Thirteen leads rise through a 56 mm hole in the turning table of a welding robot. This piece closes the hole round them against spatter and dust; it turns with the table and is fixed in the hole, with at least 4 mm of depth free for it. In the clip above, whose centre lies 2 mm to -y of the hole's, the leads lie touching, at these places from the clip's centre in mm: 10 mm leads at (6.9, ±5.1); 6 mm at (-0.2, ±10.3); 7 mm at (-5.2, -0.7); 5 mm at (-0.7, 3.3), (-9.7, 3.3) and (-5.2, 5.6); 4 mm at (0.8, -1), (-1.2, -4.5), (-9.2, -4.5) and (-11.2, -1); 3.5 mm at (-5.2, -6.1). The leads may spread slightly here. Their plugs are already fitted. Yearly need: 400.

Each lead needs its own ring of rubber, since one large hole would leave gaps between round cables. The piece is a flat disc of 4 mm NBR sheet, 55.8 mm in diameter, glued into the 56 mm hole.

If the holes kept the spacing of the touching bundle, two neighbouring 4 mm leads would leave a web of only 0.4 mm. I spread the whole pattern by 1.45, which keeps the order of the leads and leaves at least 2.2 mm between any two holes. I centre it on the hole, 2 mm to +y of the clip's centre, so the rim stays about 10 mm wide, enough to hold its shape.

Every hole is a tenth smaller than its lead, from 3.15 to 9 mm, so the rubber grips and seals without a clamp. With thirteen holes of six sizes and 400 pieces a year, laser cutting from sheet needs no tool. The plugs cannot pass such holes, so the fitter slits the disc from rim to hole with a knife as the leads go in.

The part in CadQuery (millimetres):

```python
"""J1 grommet. x and y count from the hole's centre, z from the underside of the robot's feet: the disc lies at z = 331 to 335."""

import cadquery as cq

GLUE_FREE = 0.1  # radial play of the disc in the tube way
TUBE1_D = 50
PAD_TOP = 336
TURRET_LEADS = [(6.9, 5.1, 10), (-0.2, 10.3, 6), (6.9, -5.1, 10), (-0.2, -10.3, 6)]  # power and signal of J1 and J2 in the harness clips: x, y, diameter
TRUNK_LEADS = [(-0.7, 0, 1.5, 7), (3.3, -4.5, 8.5, 5), (3.3, 4.5, 14.5, 5), (5.6, 0, 20.5, 5),  # of J3 to J6, and the arm's earth wire: place in the bundle, place in a flat row, diameter
               (-1, -6, -5, 4), (-4.5, -4, -15, 4), (-4.5, 4, -20, 4), (-1, 6, -10, 4), (-6.1, 0, -23.8, 3.5)]
TRUNK_X, SPREAD, GROMMET_T, GRIP = -5.2, 1.45, 4, 0.9  # the bundles spread where they pass a grommet, whose holes are a tenth under the leads and seal on them
ALL_LEADS = [*TURRET_LEADS, *((TRUNK_X - v, u, d) for u, v, _, d in TRUNK_LEADS)]

grommet = cq.Workplane("XY", origin=(0, 0, PAD_TOP - 1 - GROMMET_T)).circle((TUBE1_D + 6) / 2 - GLUE_FREE)
for x, y, d in ALL_LEADS:
    grommet = grommet.moveTo(SPREAD * x, SPREAD * y).circle(GRIP * d / 2)

result = grommet.extrude(GROMMET_T)
```
